- Holds the upper eye of a locking gas spring under a robot's load plate.
- Datum: the plate's flat underside, 8 mm steel, which can be drilled from above.
- The eye is 10 mm thick with a 10 mm bore. Its centre is 16 mm below the plate and its bore runs level. It must turn freely by a few degrees.
- The spring's head, 22 mm wide, comes up to 30 mm below the plate.
- The plate is open from 8 mm beyond the eye's middle on one side; the anchor goes on the other.
- When locked, the spring pushes or pulls with up to 1,800 N.
- Two in each robot, 200 a year.

With the plate cut away on one side, the eye has to hang on one side of the anchor only. The pull is then the bad case, since it pries the block off the plate.

I mill a block 25 mm thick, 50 long and 28 high from 6061-T6. It ends 2 mm above the spring's head. An M8 thread runs right through at the eye's height and takes a shoulder screw on which the eye turns.

Two M6 screws come down through the plate, 32 mm apart, so their 15 mm threads pass on either side of the M8 hole. The eye's middle is 17.6 mm from their row, and the block heels on its far edge, 12.5 mm away. The two screws together carry 1,800 × 30.1/12.5 = 4,330 N, about 108 MPa in each.

CAD program (OpenSCAD, mm):

```openscad
// Spring anchor. Heights count from the floor under the robot; the plate's underside is at z = 311.

$fn = 96;
eps = 0.2;

PITCH = 1;  // M6, ISO metric coarse

LOAD_Z = 311;
STRUT_Z = [100, 295];
STRUT_HEAD_Z = [251, 281];
ANCHOR_THICK = 25;
ANCHOR_BOLTS = [-16, 16];

WIDTH = 50;
CORNER_R = 2;

// A rounded rectangle between limits, x to either side.
module oblong(x, y, radius) {
    offset(r = radius) offset(delta = -radius)
        translate([-x, y[0]]) square([2 * x, y[1] - y[0]]);
}

// A blind tapped hole, down from the origin. depth is that of the thread.
module tapped(m, pitch, depth) {
    r = m / 2;
    core = (m - pitch) / 2;
    drill_depth = depth + 2 * pitch;
    rotate_extrude()
        polygon([
            [0, eps], [r, eps], [r, -depth],
            [core, -depth], [core, -drill_depth],
            [0, -drill_depth - 0.6 * core]
        ]);
}

module spring_anchor_holes() {
    // M8 thread, right through
    translate([0, 0, STRUT_Z[1]]) rotate([0, 90, 0])
        cylinder(d = 8, h = ANCHOR_THICK + 2 * eps, center = true);
    for (y = ANCHOR_BOLTS)
        translate([0, y, LOAD_Z]) tapped(6, PITCH, 15);
}

difference() {
    rotate([90, 0, 90])
        linear_extrude(height = ANCHOR_THICK, center = true)
            oblong(WIDTH / 2, [STRUT_HEAD_Z[1] + 2, LOAD_Z], CORNER_R);
    spring_anchor_holes();
}
```
